This is the floor of a wheeled workshop cabinet that holds two tanks of coolant. Positions count from the middle of its top face, x to the right and y to the rear.

- Cabinet: its foot is 444 × 350 mm, centred, and held by M6 screws from above at x ±209, y -140 and 115.
- Tanks: two, each 200 × 336 mm, centred at x ±107. Each presses down with up to 265 N.
- Underneath: two steel bearers, 440 mm long, are fixed along y -144 and y 166. They reach 24 mm below the top face.
- Casters: stems at x ±195 on those two lines. Wheel tops are 48 mm below the top face, and the wheels swing 46 mm round their stems. The tops of their forks are 37 mm below the top face and swing 32 mm.
- Room: 550 mm wide and 600 mm deep.
- Coolant gets spilt on it, and it knocks against things.
- 2,000 a year.

The tray must give two heavy tanks a flat floor, hide the bearers and stay clear of the swinging wheels. I draw it from 2 mm DC01 as a shallow pan with its open side down, then powder coat it. A drawn rim is continuous, so there are no corner seams for coolant to get into.

It measures 480 × 388 mm. That puts the rim 18 mm outside the cabinet at the sides and 19 mm at front and back, so at the front and sides the rim takes low knocks first. The rim is 35 mm deep: it covers the 22 mm bearers and still passes 13 mm above the wheels. The rear forks swing under it too, with only 2 mm to spare, so it must not be made deeper.

Drawing asks for round shapes, so the corners have a 22 mm radius and the top edge 4 mm. Four 8.7 mm holes take M6 clinch nuts, since a thread cut in 2 mm of steel would hold too few turns.

CAD program (FreeCAD, mm):

```python
"""Base tray."""

import FreeCAD as App
import Part
from FreeCAD import Vector

PLATE = 2
BASE_W = 480
BASE_H = 35
BASE_CORNER = 22
BASE_D = 388
BASE_EDGE = 4  # the radius that the drawn tray needs
SCREW_X = 209
FOOT_Y = (-140, 115)
CLINCH = {3: 4.2, 4: 5.4, 6: 8.7}
FOOT_SCREWS = [(x, y) for x in (-SCREW_X, SCREW_X) for y in FOOT_Y]


def rounded_block(inset):
    """Block with round corners and a round top edge, inset from the outside of the tray."""
    w = BASE_W - 2 * inset
    d = BASE_D - 2 * inset
    h = BASE_H - inset
    block = Part.makeBox(w, d, h, Vector(-w / 2, -d / 2, -BASE_H))
    upright = [e for e in block.Edges if abs(e.Vertexes[0].Z - e.Vertexes[1].Z) > h / 2]
    block = block.makeFillet(BASE_CORNER - inset, upright)
    top = max(block.Faces, key=lambda f: f.CenterOfMass.z)
    return block.makeFillet(BASE_EDGE - inset, top.Edges)


tray = rounded_block(0).cut(rounded_block(PLATE))
holes = [
    Part.makeCylinder(CLINCH[6] / 2, 3 * PLATE, Vector(x, y, -2 * PLATE))
    for x, y in FOOT_SCREWS
]
tray = tray.cut(holes)

result = tray
Part.show(result)
```
